The water tank in a robot's drawer is filled through a round hole in its cover, and needs a stopper that wet fingers can open. Measure from the hole's centre and the cover's top face, in mm.

- Hole: 16 across, cover 2 thick.
- Above: a fixed deck passes 2.5 over the cover when the drawer slides in.
- To either side: a lid's edge at 13, the drawer's edge at 15. Along the drawer, 25 are free toward the rear.
- Below: ribs at 11.5 to either side.

A small pump draws the tank empty, so air must get in. The tank is 52 deep and runs on behind the lid, to 124 sideways from the hole's centre. People tip the drawer while carrying it. Tap water, daily opening. We need 100,000 a year.

Silicone seals a plain moulded hole without a separate ring and stands daily pulling. The plug is pressed in one piece, and its bead strips out of the mould by stretching.

The neck is 16.7 mm across in a 16 mm hole, so it always presses outward. Under the cover a bead of 17.6 mm snaps behind the edge, and a taper below it leads in. The plug is hollow from below, which lets the skirt give.

The flange is 21 mm across and 1.8 thick, leaving 0.7 mm under the deck. There is no room sideways for a grip, so a 7 mm wide tab points along the drawer, out to 16.5 mm.

A 0.6 mm hole lets air in. Surface tension holds 4 × 0.072 / 0.0006 = 480 Pa there, or 49 mm of water. A brim-full tank held upside down may therefore drip. So may a full one that is carried on its side with the hole low: up to 124 mm of water then stands over the hole, 2.5 times what it holds. As people do tip the drawer, the plain hole must give way to a duckbill: two thin lips that point down into the plug's hollow, moulded with it and slit afterwards. Water in the tank presses them shut, and the pump's suction opens them.

The model, in FreeCAD:

```python
"""Fill plug."""

import FreeCAD as App
import Part
from FreeCAD import Vector

THIN = 2  # inner housings and covers
FILL_D = 16


def turned(points):
    """A profile (r, z) turned about an upright axis."""
    corners = [Vector(r, 0, z) for r, z in points]
    face = Part.Face(Part.makePolygon(corners + corners[:1]))
    return face.revolve(Vector(0, 0, 0), Vector(0, 0, 1), 360)


r = FILL_D / 2
plug = turned([(0, 1.8), (r + 2.5, 1.8), (r + 2.5, 0), (r + 0.35, 0), (r + 0.35, -THIN), (r + 0.8, -THIN - 0.3), (r + 0.8, -THIN - 0.8), (r - 0.6, -4.5), (r - 2, -4.5), (r - 2.2, 0), (0, 0)])

tab = Part.makeBox(9, 7, 1.8, Vector(r - 0.5, -3.5, 0))
tab = tab.makeFillet(2, [e for e in tab.Edges if e.BoundBox.ZLength > 1])
plug = plug.fuse(tab).removeSplitter()

plug = plug.cut(Part.makeCylinder(0.3, 1.8))

result = plug
Part.show(result)
```
